We need a rear wall for the air duct of a wall-hung 220 kW motor drive. Datum: chassis centre x 0, back y 0 with the front at −y, feet z 0.

It lies at y −2 against the sides' rear flanges, which run from x ±155 to ±215. The sides' inner faces are at x ±213, with a bend radius of 2 mm. The flanges have holes for 4.8 mm blind rivets at x ±185, z 130, 300, 470, 640 and 810. A choke's base lies at z 950.

M10 wall bolts pass at x ±175, z 15 and 935. The drive weighs 172 kg and hangs on the upper two: their heads, with washers up to 23 mm, enter at z 912, and the drive then sinks 23 mm. M6 studs from the wall rails pass at x ±197, z 30, 66, 884 and 920. A foam strip sticks to the front face from z 598 to 618.

The duct carries dusty air at up to 490 Pa. Quantity: 2,000 a year.

The plate has to shut the duct and let the wall bolts and rail studs through. Nothing asks for a bend, so it is a flat 2 mm galvanised sheet, laser-cut, which also gives the foam strip an even seat.

It measures 420 x 949 mm. Its edges at x ±210 stay 1 mm clear of the sides' bends, which begin at ±211, and its top stays 1 mm below the choke's base.

The upper bolt holes are keyholes: a 24 mm eye at z 912 passes head and washer, and an 11.5 mm slot leads up to z 935. The lower holes are plain, 11.5 mm. Each upper bolt carries 172 x 9.81 / 2 = 844 N. If this sheet alone rested on the bolt, the bearing pressure would be 844 / (10 x 2) = 42 N/mm², which mild steel takes.

Eight 6.6 mm holes clear the studs. Ten rivet holes in two rows at x ±185 lie over the sides' flanges.

The part in OpenSCAD (millimetres):

```openscad
// Back plate.

$fn = 96;

SHEET = 2;
THICK = 3;
RIVET_HOLE = 4.9;
HALF = 215;
TOP = 950;
INSIDE = HALF - SHEET;
DUCT_REAR = -2 * SHEET;
CORNER_R = 2;
WALL_D = 11.5;
WALL_X = 175;
WALL_Z = 15;
// the drive is hung on the upper two bolts, and the lower two lock it
KEYHOLE_D = 24;
KEYHOLE_DROP = 23;
STUD_X = 197;
STUD_Z = [30, 66];
STUD_HOLE = 6.6;
BACK_RIVET_X = 185;
BACK_RIVET_Z = [for (k = [-2:2]) 470 + k * 170];

// A hole at each height, on both sides of the middle.
module holes(d, x, heights) {
    for (side = [-1, 1], z = heights)
        translate([side * x, z]) circle(d = d);
}

// From each wall bolt's hole, a slot down to an eye that passes its head.
module keyholes(z) {
    for (side = [-1, 1])
        translate([side * WALL_X - WALL_D / 2, z - KEYHOLE_DROP])
            square([WALL_D, KEYHOLE_DROP]);
    holes(KEYHOLE_D, WALL_X, [z - KEYHOLE_DROP]);
}

// The holes for the wall bolts and for the rails' studs.
module wall_holes() {
    holes(WALL_D, WALL_X, [WALL_Z, TOP - WALL_Z]);
    holes(STUD_HOLE, STUD_X, [for (z = STUD_Z) each [z, TOP - z]]);
    keyholes(TOP - WALL_Z);
}

module outline() {
    offset(r = CORNER_R) offset(delta = -CORNER_R)
        translate([THICK - INSIDE, 0])
            square([2 * (INSIDE - THICK), TOP - 1]);
}

translate([0, -SHEET, 0])
    rotate([90, 0, 0])
        linear_extrude(-SHEET - DUCT_REAR)
            difference() {
                outline();
                holes(RIVET_HOLE, BACK_RIVET_X, BACK_RIVET_Z);
                wall_holes();
            }
```
